The back edge of a helmet's steel cap is a raw cut, 1.2 mm thick, and performers put their fingers and hair against it. Design what covers it. The edge lies in one level plane and is symmetrical. From the middle of the back outward, the middle of the sheet follows a radius of 78 mm through 46 degrees, then 108 mm through 57 degrees, on each side. There the cap's edge turns up by 34 degrees toward the brow, and another tube, 5 mm across with a 0.5 mm wall and cut square, covers it from there on. The head lies 7.5 mm inside the sheet's inner face and must not be touched. The cap is stainless 304 and gets polished. People will lift the 1.75 kg helmet by this edge. Sweat is normal. One helmet is built.

A round tube gives fingers a smooth edge and stiffens the sheet where the helmet is lifted. I use 304, so that it can be welded to the cap and polished with it.

At 5 mm across and centred under the sheet, the tube stands 1.9 mm inside the inner face and stays 5.6 mm clear of the head. The wall is 0.5 mm. Over the 342 mm length that makes about 19 g, where solid wire would weigh 53 g.

The tube follows the edge in three arcs that run into each other without a kink: 108, 78 and 108 mm radius. The tightest is more than 15 times the tube's diameter, so it can be rolled without a mandrel. At each end the tube runs on up to 2 mm past the arcs and is mitred in a plane that leans 17 degrees from upright, half the turn of the edge. Cut square, it would leave a gap against the brow's tube that widens to about 3 mm at the bottom, with bare 0.5 mm walls that can cut fingers and catch hair, and bores that take in sweat. I ask the designer of the brow's tube to draw its ends 2 mm longer and cut them in the same plane; left square, they would keep about 1.7 mm of that gap open.

The two tubes meet up to 0.5 mm out of line sideways, so their ends are sprung into line before they are tacked: grinding off such a step would go through the wall. Each joint is then welded all round, ground flush and polished. A pinhole in the last joint lets the hot air out and is closed once the tube has cooled.

CAD program (CadQuery, mm):

```python
"""Nape rim."""

import math
import cadquery as cq

RIM_D, RIM_WALL = 5, 0.5
NAPE_ARCS = [(78, 46), (108, 57)]
TURN_Y, TURN, SPARE = 123.4, 34, 2  # the cap's edge turns up 0.3 past the arcs; the tube is drawn 2 degrees longer, then mitred


def sin(degrees):
    return math.sin(math.radians(degrees))


def cos(degrees):
    return math.cos(math.radians(degrees))


def bow_end(arcs):
    """Where the +x half of a bow ends whose middle lies at the origin and which opens toward +y."""
    x = y = heading = 0
    for radius, angle in arcs:
        x, y, heading = x + radius * (sin(heading + angle) - sin(heading)), y + radius * (cos(heading) - cos(heading + angle)), heading + angle
    return x, y


middle, (radius, angle) = NAPE_ARCS
angle += SPARE
heading = middle[1] + angle
join_x, join_y = bow_end([middle])
half_x, half_y = bow_end([middle, (radius, angle / 2)])
end_x, end_y = bow_end([middle, (radius, angle)])

path = (
    cq.Workplane("XY")
    .moveTo(-end_x, end_y)
    .threePointArc((-half_x, half_y), (-join_x, join_y))
    .threePointArc((0, 0), (join_x, join_y))
    .threePointArc((half_x, half_y), (end_x, end_y))
    .wire()
)

rim = (
    cq.Workplane(cq.Plane(origin=(-end_x, end_y, 0), xDir=(0, 0, 1), normal=(cos(heading), -sin(heading), 0)))
    .circle(RIM_D / 2)
    .circle(RIM_D / 2 - RIM_WALL)
    .sweep(path)
)

# both ends are cut in the plane that halves the turn
mitre = (
    cq.Workplane("XY")
    .box(200, 10, 20, centered=(True, False, True))
    .rotate((0, 0, 0), (1, 0, 0), TURN / 2)
    .translate((0, TURN_Y, RIM_D / 2))
)

result = rim.cut(mitre)
```
